- Holds the cells of a drone's plug-in battery and closes the side that enters the aircraft.
- Datum: mid-plane (x), front of the cells (y), ledge of the outer shell that carries the tray (z).
- Three pouch cells, together 49 × 86 × 22.5 mm, need 2 mm to swell.
- Circuit board 0.8 mm thick at z 0, with 6 mm wide ears at y 12.6 and 69.6, reaching x ±25.8.
- Socket centred at y 90.4: body 21.4 × 5.0 mm, flange 24.4 × 5.0 × 1.45 mm, mouth facing the well. Plugging in pushes it inward with up to 50 N.
- Two spring catches, 16 mm wide, seat on the sides at y 48.6, z 4.2 to 8.2.
- Well floor at z 26.7; guide ribs there at x ±26.0, y −1.5 and 97.7.
- Flame class V-0. 60,000 a year.

Cells can burn, so the tray is moulded in a PC-ABS rated V-0 at 1.0 mm, the thickness of its walls; many grades reach that class only at 1.5 mm. It also welds to a shell and catches of the same plastic.

It is a box with 1.0 mm walls, 51.6 × 98.8 mm at its floor and 26.5 mm high. That leaves 0.2 mm to the guide ribs and to the well floor. Inside, 24.7 mm remain above the board for 22.5 mm of cells, which leaves 2.2 mm. A soft foam sheet, 3 mm thick when free, would fill that gap, but 2 mm of swelling would have to press it to 0.2 mm. Soft foam stops at about a quarter of its thickness, 0.75 mm, so the cells would get only about 1.45 mm, 0.55 too little, and then press on the board. The gap therefore stays empty but for an insulating film of 0.05 mm on the board. The board's designer is asked for that film, and to keep the side toward the cells free of parts and solder joints where they lie. The model below shows the tray alone, without the film or the board. That leaves 2.15 mm: 2 mm for the swelling and 0.15 mm for the glue that holds the cells to the tray's floor and to each other, so each of its three layers may be at most 0.05 mm thick.

The socket drops in from outside and its flange lands on a step 1.5 mm down. Plugging in then presses it onto the step: 50 N on about 15 mm² is 3.4 MPa, and no glue joint carries it. Pulling the pack out draws the socket the other way, where only glue holds it, so it must be glued in.

Notches 0.85 mm deep in the rim take the board's ears, so the board lies flush and can be soldered from the open side. Small ribs on each flank locate a catch sideways and from below while it is welded. The walls lean 0.5° to leave the mould.

The part in FreeCAD (millimetres):

```python
"""Battery tray. The origin is the aircraft's: the brief's y 0 lies at y -76.6 here, and its z 0 at z 13.3."""

import math
import FreeCAD as App
import Part
from FreeCAD import Vector

WALL = 1.3  # of the outer shell
DRAFT = 1.0
WELL_FLOOR = 40.0
WELL_Y = (-80.0, 19.5)
TAIL_FRONT = 23.0
CONNECTOR = (13.8, 22.0, 5.6)  # y, length, width
PACK_Y = (WELL_Y[0] + 0.3, TAIL_FRONT - 0.3)
PACK_PLAY = 0.2  # between the pack and the well's floor while it hangs on its hooks, so that they always snap in
TRAY_HALF, TRAY_RIM, TRAY_TOP, TRAY_WALL = 25.8, 13.3, WELL_FLOOR - PACK_PLAY, 1.0
SOCKET_EAR = (1.5, 1.5)  # length and thickness of the socket's flanges
CATCH_Y = -28.0
CATCH_WIDE = 16.0
CATCH_ROOT = (17.5, 21.5)
BOARD_EARS, EAR_WIDE = (-64.0, -7.0), 6.0  # they lie in notches of the tray's rim


def centred(x, y, wide, long, radius=0):
    return (x - wide / 2, x + wide / 2, y - long / 2, y + long / 2, radius)


def lean(depth, draft=DRAFT):
    return depth * math.tan(math.radians(draft))


def outline(plan, z=0.0, inset=0.0):
    """A closed line around a rectangle with rounded corners, at height z, moved inward by inset."""
    x0, x1, y0, y1, radius = plan
    x0, x1, y0, y1 = x0 + inset, x1 - inset, y0 + inset, y1 - inset
    if not radius:
        return Part.makePolygon([Vector(x0, y0, z), Vector(x1, y0, z), Vector(x1, y1, z), Vector(x0, y1, z), Vector(x0, y0, z)])
    radius -= inset
    bends = []
    for x, y, start in (
        (x0 + radius, y0 + radius, 180),
        (x1 - radius, y0 + radius, 270),
        (x1 - radius, y1 - radius, 0),
        (x0 + radius, y1 - radius, 90),
    ):
        angles = [math.radians(start + a) for a in (0, 45, 90)]
        bends.append([Vector(x + radius * math.cos(a), y + radius * math.sin(a), z) for a in angles])
    edges = []
    for bend, following in zip(bends, bends[1:] + bends[:1]):
        edges.append(Part.Arc(*bend).toShape())
        edges.append(Part.LineSegment(bend[-1], following[0]).toShape())
    return Part.Wire(edges)


def drafted(plan, z0, z1, draft=DRAFT, inset=0.0, true_at=None, edge=0.0):
    """A prism that narrows from z0 to z1 and has its given size at true_at; edge rounds its narrow end."""
    true_at = z0 if true_at is None else true_at
    wires = [outline(plan, z, inset + lean((z - true_at) * math.copysign(1, z1 - z0), draft)) for z in (z0, z1)]
    solid = Part.makeLoft(wires, True, True)
    if edge:
        solid = solid.makeFillet(edge, [e for e in solid.Edges if all(abs(v.Z - z1) < 1e-4 for v in e.Vertexes)])
    return solid


TRAY_PLAN = (-TRAY_HALF, TRAY_HALF, PACK_Y[0] + WALL + 0.5, PACK_Y[1] - WALL - 0.5, 2.8)


def socket_plan(ears=0.0):
    y, long, wide = CONNECTOR
    return centred(0, y, long + 2 * ears, wide, 0.5)


def battery_tray_room():
    """The cells' room, less the socket's seat, with the notches for the board."""
    long, thick = SOCKET_EAR
    room = drafted(TRAY_PLAN, TRAY_RIM - 1, TRAY_TOP - TRAY_WALL, 0.5, TRAY_WALL, TRAY_TOP, TRAY_WALL / 2)
    room = room.cut(drafted(socket_plan(long), TRAY_TOP, TRAY_TOP - thick - TRAY_WALL, inset=0.25 - TRAY_WALL))
    notches = [drafted(centred(0, y, 2 * TRAY_HALF + 2, EAR_WIDE + 0.2), TRAY_RIM - 1, TRAY_RIM + THIN_BOARD + 0.05, 3, true_at=TRAY_RIM + THIN_BOARD) for y in BOARD_EARS]
    return room.fuse(notches).removeSplitter()


def battery_tray_window():
    """For the socket, whose flanges bear on its step when the pack is pushed in."""
    long, thick = SOCKET_EAR
    step = TRAY_TOP - thick
    return [
        drafted(socket_plan(long), TRAY_TOP + 1, step, inset=0.25, true_at=step),
        drafted(socket_plan(), step + 0.5, step - TRAY_WALL - 0.2, inset=0.27, true_at=step - TRAY_WALL),
    ]


THIN_BOARD = 0.8

tray = drafted(TRAY_PLAN, TRAY_RIM, TRAY_TOP, 0.5, true_at=TRAY_TOP, edge=1.5 * TRAY_WALL)
ribs = []
for beside, top in ((CATCH_WIDE / 2 + 0.45, CATCH_ROOT[1]), (3, CATCH_ROOT[0])):  # ribs that locate the catches for welding
    for x in (-TRAY_HALF - 0.4, TRAY_HALF + 0.4):
        ribs += [drafted(centred(x, CATCH_Y + y, 1.4, 0.8), TRAY_RIM, top, 0.5) for y in (-beside, beside)]
tray = tray.fuse(ribs).removeSplitter()
tray = tray.cut([battery_tray_room(), *battery_tray_window()]).removeSplitter()

result = tray
Part.show(result)
```
